At the mouth of a litter basket hangs a plastic flap that swings on a fixed rod, 65 mm under water. Its two ears need bearings, 20 a year.
- Rod: aluminium 6061-T6, 8 mm in diameter.
- Ears: polypropylene, 2 mm thick, each with an 11.3 mm hole.
- Each ear stands 3 mm from the basket's aluminium wall and must not rub on it.
- The bearing goes in from the wall's side, before the rod is pushed through and the flap is set into the basket.
- Swing: 88 degrees, opened by the stream and shut by a light spring, so friction must stay low.
- Load: 25 N each, if the whole catch leans on the flap.
- Sand, salt water and no lubrication.

Low friction without grease, in water, suggests acetal, and twenty a year are quickly turned from bar.

The bore is 8.2 mm, so the bush runs loose on the 8 mm rod and fine grit does not jam it. Its body is 11 mm across and slips into the ear's 11.3 mm hole. At 5 mm long it reaches well past the 2 mm ear, which would be a thin bearing by itself. With the rim, and less the chamfer in its bore, the bush bears on 6.6 mm of rod: 25 N over 8 x 6.6 mm is 0.47 MPa, very little for acetal.

The rim is 15 mm across and 2 mm thick. It fills most of the 3 mm between ear and wall, so the flap is centred with 1 mm of play on each side, and acetal meets the wall before the ear can. A small chamfer at the inner end of the bore helps the rod into the second bush.

The part in CadQuery (millimetres):

```python
"""Flap bush."""

import cadquery as cq

BORE_LEAD_IN = 0.4
BUSH_D, BUSH_BORE, BUSH_L, BUSH_RIM = 11, 8.2, 5, (15, 2)


BUSH_OUTLINE = [(BUSH_D / 2 - 0.4, BUSH_RIM[1] + BUSH_L), (BUSH_D / 2, BUSH_RIM[1] + BUSH_L - 0.4), (BUSH_D / 2, BUSH_RIM[1]),
                (BUSH_RIM[0] / 2, BUSH_RIM[1]), (BUSH_RIM[0] / 2, 0)]

# The chamfer at the mouth of the bore
BUSH_MOUTH = [(BUSH_BORE / 2 + BORE_LEAD_IN, BUSH_RIM[1] + BUSH_L), (BUSH_BORE / 2, BUSH_RIM[1] + BUSH_L - BORE_LEAD_IN)]

# The half section (r, z), turned about the z axis
bush = (
    cq.Workplane("XZ")
    .polyline([(BUSH_BORE / 2, 0), *BUSH_OUTLINE[::-1], *BUSH_MOUTH])
    .close()
    .revolve(360, (0, 0, 0), (0, 1, 0))
)

result = bush
```
